- Closes the wiring box beside a camera robot's elbow, and brings in the harness.
- Datum: elbow axis; x forward, z up, y outward negative. The box's rim lies at y −135 and spans x 100 to 232, z 98 to 287, with a 1 mm gasket.
- M5 threads in the rim at x 117 and 220, z 110 and 275.
- Inside, a cable clamp at (186, 181) and two plugs at (142, 147) and (158, 147), with their wires, rise about 40 mm above the rim.
- A conduit fitting with M32 × 1.5 thread, 12 mm long, enters from behind and below at 45°. Its face centre is at (169, −162, 81).
- Fitters must reach the plugs and the clamp without disturbing the conduit.
- The conduit tugs as the elbow moves. Indoors, dusty; 100 a year.

The slanting conduit entry decides the process. On a folded box it would need a welded boss, while a casting includes it. I use A356, sand-cast on one core, with the rim, holes and spout machined and the whole tumbled.

The shell is 62 mm deep with 4 mm walls, which leaves 58 mm for wires that need about 40. Its sides are drafted to leave the sand. The spout is a solid block round the M32 thread, tapped 15 mm deep for a 12 mm fitting, so the conduit's pull goes into thick metal.

A 73 × 121 mm window in the front faces the plugs and the clamp. Its raised land has six M4 threads for a lid, so the cover and its conduit stay on during service.

The four M5 screws sit in wells 21 mm deep in the corner posts. That keeps their grip to 41 mm.

The part in build123d (millimetres):

```python
"""Junction cover."""

import math
from collections import namedtuple
from build123d import *

Facing = namedtuple("Facing", "name way floor top outline")
Pocket = namedtuple("Pocket", "name way floor top outline cored", defaults=(0,))
Seat = namedtuple("Seat", "name way floor top outline cored", defaults=(0,))  # H7, with a lead-in
Drilled = namedtuple("Drilled", "name way top spots d depth")  # through
Sunk = namedtuple("Sunk", "name way top spots d depth")  # counterbore or spot face
Tapped = namedtuple("Tapped", "name way top spots d depth through", defaults=(False,))


def polar(r, angle, u=0, v=0):
    return u + r * math.cos(math.radians(angle)), v + r * math.sin(math.radians(angle))


def grid(us, vs):
    return [(u, v) for u in us for v in vs]


def sign(way):
    return -1 if way[0] == "-" else 1


def disc(d, u=0, v=0):
    return [(u, v, d / 2)]


def oblong(u0, u1, v0, v1, r):
    return [(u0 + r, v0 + r, r), (u1 - r, v0 + r, r), (u1 - r, v1 - r, r), (u0 + r, v1 - r, r)]


def grown(outline, by):
    return [(u, v, r + by) for u, v, r in outline]


LEAD_IN = 0.5
COVER_STOCK = 2
DRAFT = 0.028
PITCH = {2.5: 0.45, 3: 0.5, 4: 0.7, 5: 0.8, 6: 1, 8: 1.25, 10: 1.5, 12: 1.75, 16: 2, 24: 3, 30: 1.5, 32: 1.5}
CLEAR = {2.5: 2.9, 3: 3.4, 4: 4.5, 5: 5.5, 6: 6.6, 8: 9, 10: 11, 12: 13.5, 16: 18}
BULKHEAD_DEPTH = 12
JUNCTION_Y = -135
JUNCTION_OUTLINE, JUNCTION_DEPTH, HOOD_WALL, HOOD_FOOT = oblong(106, 231, 99, 286, 13), 62, 4, 41
JUNCTION_SCREWS = grid((117, 220), (110, 275))
ACCESS_Y, ACCESS_OUTLINE, ACCESS_WINDOW = -200, oblong(118, 219, 120, 265, 10), oblong(132, 205, 132, 253, 11)  # lid over the wrist harness's plugs
ACCESS_SCREWS = grid((125, 212), (132, 192.5, 253))
SPOUT_X, SPOUT_Y, SPOUT_Z, SPOUT_ANGLE, SPOUT_BORE = 62, -162, 177, 45, 32
JUNCTION_TOP = JUNCTION_Y - JUNCTION_DEPTH
JUNCTION_PARTING = JUNCTION_Y + COVER_STOCK
JUNCTION_CUTS = [
    Facing("rim", "+Y", JUNCTION_Y, JUNCTION_Y + COVER_STOCK + 1, oblong(101, 236, 55, 291, 1)),
    Drilled("screws", "+Y", JUNCTION_Y, JUNCTION_SCREWS, CLEAR[5], HOOD_FOOT),
    Sunk("screw wells", "-Y", JUNCTION_TOP, JUNCTION_SCREWS, 10, JUNCTION_DEPTH - HOOD_FOOT),
    Facing("lid land", "-Y", ACCESS_Y, ACCESS_Y - COVER_STOCK - 1, grown(ACCESS_OUTLINE, 3)),
    Pocket("window", "-Y", JUNCTION_TOP + HOOD_WALL + 1, ACCESS_Y, ACCESS_WINDOW),
    Tapped("lid screws", "-Y", ACCESS_Y, ACCESS_SCREWS, 4, JUNCTION_TOP + HOOD_WALL - ACCESS_Y, True),
]
SPOUT_CUTS = [  # with the cover turned about Y until its spout points along -Z
    Pocket("spout face", "-Z", SPOUT_Z, SPOUT_Z - 5, oblong(SPOUT_X - 27, SPOUT_X + 33, SPOUT_Y - 40, SPOUT_Y + 40, 11)),
    Pocket("spout", "-Z", SPOUT_Z + 50, SPOUT_Z, disc(SPOUT_BORE - PITCH[SPOUT_BORE], SPOUT_X, SPOUT_Y)),
    Tapped("conduit fitting", "-Z", SPOUT_Z, [(SPOUT_X, SPOUT_Y)], SPOUT_BORE, BULKHEAD_DEPTH + 3),
]
SKETCH_PLANE = {"X": Plane.YZ, "Y": Plane.XZ, "Z": Plane.XY}
ON_FLOOR = (Align.CENTER, Align.CENTER, Align.MIN)
CUT = Mode.SUBTRACT


def point(way, level, u=0, v=0):
    return Vector({"X": (level, u, v), "Y": (u, level, v), "Z": (u, v, level)}[way[-1]])


def facing(way, level, u=0, v=0):
    """A place on a face, with Z out of the face and X along the face's first axis."""
    return Plane(point(way, level, u, v), x_dir=point(way, 0, 1, 0), z_dir=point(way, sign(way))).location


def tangents(outline):
    """For each side of an outline: where it leaves one corner, where it meets the next, and the angle of its normal."""
    sides = []
    for (u0, v0, r0), (u1, v1, r1) in zip(outline, outline[1:] + outline[:1]):
        normal = math.degrees(math.atan2(v1 - v0, u1 - u0) - math.acos((r0 - r1) / math.hypot(u1 - u0, v1 - v0)))
        sides.append((polar(r0, normal, u0, v0), polar(r1, normal, u1, v1), normal))
    return sides


def outline_sketch(axis, level, outline):
    plane = SKETCH_PLANE[axis[-1]]
    with BuildSketch(Plane(point(axis, level), plane.x_dir, plane.z_dir)) as sketch:
        if len(outline) == 1:
            with Locations(outline[0][:2]):
                Circle(outline[0][2])
        else:
            sides = tangents(outline)
            with BuildLine():
                for (u, v, r), before, after in zip(outline, sides[-1:] + sides, sides):
                    if r:
                        ThreePointArc(before[1], polar(r, before[2] + (after[2] - before[2]) % 360 / 2, u, v), after[0])
                    Line(after[0], after[1])
            make_face()
    return sketch.sketch


def prism(axis, start, end, outline, mode=Mode.ADD):
    extrude(outline_sketch(axis, min(start, end), outline), abs(end - start), dir=point(axis, 1), mode=mode)


def tapered(axis, levels, mode=Mode.ADD):
    """A drafted body through outlines at several levels."""
    loft([outline_sketch(axis, level, outline) for level, outline in levels], ruled=True, mode=mode)


def revolved(profile, axis="Z", centre=(0, 0), mode=Mode.ADD):
    """A round body from a profile of radius and level; a third number rounds that corner."""
    radial, along = point(axis, 0, 0.6, -0.8), point(axis, 1)
    with BuildSketch(Plane(point(axis, 0, *centre), radial, radial.cross(along))) as section:
        with BuildLine():
            Polyline([corner[:2] for corner in profile], close=True)
        make_face()
        for r, level, *rounding in profile:
            if rounding:
                fillet(section.vertices().sort_by_distance((r, level, 0))[0], rounding[0])
    revolve(section.sketch, Axis(point(axis, 0, *centre), along), mode=mode)


def tap_drill_depth(hole):
    return hole.depth + 2 * PITCH[hole.d]


def machine(cuts):
    """Cuts the listed faces, pockets, seats and holes."""
    for cut in cuts:
        if isinstance(cut, Seat):
            (u, v, r), mouth = cut.outline[0], cut.top - sign(cut.way) * LEAD_IN
            revolved([(0, cut.floor), (r, cut.floor), (r, mouth), (r + LEAD_IN, cut.top), (0, cut.top)], cut.way[-1], (u, v), CUT)
        elif isinstance(cut, (Facing, Pocket)):
            prism(cut.way, cut.floor, cut.top, cut.outline, CUT)
        else:
            with Locations([facing(cut.way, cut.top, *spot) * Rot(180, 0, 0) for spot in cut.spots]):
                Cylinder(cut.d / 2, cut.depth, align=ON_FLOOR, mode=CUT)
                if isinstance(cut, Tapped) and not cut.through:
                    Cylinder((cut.d - PITCH[cut.d]) / 2, tap_drill_depth(cut), align=ON_FLOOR, mode=CUT)


def casting(skin, room, cuts):
    with BuildPart() as piece:
        add(skin)
        add(room, mode=CUT)
        machine(cuts)
    return piece.part


def dome(axis, foot, top, outline, rounding, mode=Mode.ADD):
    """A drafted block whose top edge is rounded."""
    with BuildPart() as block:
        tapered(axis, [(foot, outline), (top, grown(outline, -abs(top - foot) * DRAFT))])
        fillet(block.faces().sort_by(Axis((0, 0, 0), point(axis, top - foot)))[-1].edges(), rounding)
    add(block.part, mode=mode)


def corner_posts(axis, foot, top, spots):
    """Leaves a post for a screw in each corner of a cover's room."""
    middle = [sum(places) / len(spots) for places in zip(*spots)]
    for spot in spots:
        post = oblong(*[end for place, mid in zip(spot, middle) for end in ((place - 7, place + 30) if place > mid else (place - 30, place + 7))], 7)
        tapered(axis, [(foot, post), (top, grown(post, abs(top - foot) * DRAFT))], CUT)


def junction_skin():
    with BuildPart() as spout:
        dome("Y", JUNCTION_PARTING, JUNCTION_TOP + 8, oblong(SPOUT_X - 25, SPOUT_X + 25, SPOUT_Z - 3.5, SPOUT_Z + 58, 5), 3)
    with BuildPart() as skin:
        dome("Y", JUNCTION_PARTING, JUNCTION_TOP, JUNCTION_OUTLINE, 7)
        tapered("Y", [(ACCESS_Y - COVER_STOCK, ACCESS_OUTLINE), (JUNCTION_TOP + 1, grown(ACCESS_OUTLINE, 1.5))])
        add(spout.part, rotation=(0, SPOUT_ANGLE, 0))
    return skin.part


def junction_room():
    with BuildPart() as room:
        dome("Y", JUNCTION_PARTING, JUNCTION_TOP + HOOD_WALL, grown(JUNCTION_OUTLINE, -HOOD_WALL), 3)
        corner_posts("Y", JUNCTION_PARTING, JUNCTION_TOP, JUNCTION_SCREWS)
    return room.part


with BuildPart() as tilted:
    add(junction_skin(), rotation=(0, -SPOUT_ANGLE, 0))
    machine(SPOUT_CUTS)

result = casting(tilted.part.rotate(Axis.Y, SPOUT_ANGLE), junction_room(), JUNCTION_CUTS)
```
